- Four of these hold two flat plates apart in a small quadcopter, so the need is 20,000 a year.
- The plates' facing surfaces are 23 mm apart.
- An M2 screw comes through each plate on the part's axis. The lower one enters 5 mm, the upper one up to 4.9 mm.
- The edge of a neighbouring upright plate stands 2.4 mm from the axis of the front pair.
- Worst load: a crash pushes the upper plate sideways with 70 N, shared by the four. The lower end is clamped firmly; the upper screws clamp through soft mounts, so that end may tilt.
- Outdoor use, dry.

A plain round spacer, tapped at both ends, is enough. Its share of the crash load is 17.5 N, and if the upper end tilts freely the bending moment at the lower end is 17.5 × 23 = 403 N mm. The weak section is where the M2 thread hollows it. At 3.5 mm diameter that section has a modulus of 3.8 mm³, so the stress is about 107 MPa, well below the yield of 6061-T6. The diameter also leaves 0.65 mm to the upright plate.

I turn it from bar, 23 mm long. Each end has 6 mm of thread in a hole drilled 7.5 mm deep: the screw never reaches the end of the thread, the tap has room to run out, and 8 mm of the middle stays solid. The rims are chamfered 0.15 mm.

The part in CadQuery (millimetres):

```python
"""Post."""

import cadquery as cq

M2 = 2
M2_PITCH = 0.4
POST_D, POST_L, POST_THREAD, POST_CHAMFER = 3.5, 23, 6, 0.15
POST_DRILL_DEPTH = 7.5

post = (
    cq.Workplane("XY")
    .circle(POST_D / 2)
    .extrude(POST_L)
    .edges("%CIRCLE")
    .chamfer(POST_CHAMFER)
)
for end in (">Z", "<Z"):
    post = post.faces(end).workplane(origin=(0, 0, 0)).hole(M2, POST_THREAD)
    post = post.faces(end).workplane(origin=(0, 0, 0)).hole(M2 - M2_PITCH, POST_DRILL_DEPTH)

result = post
```
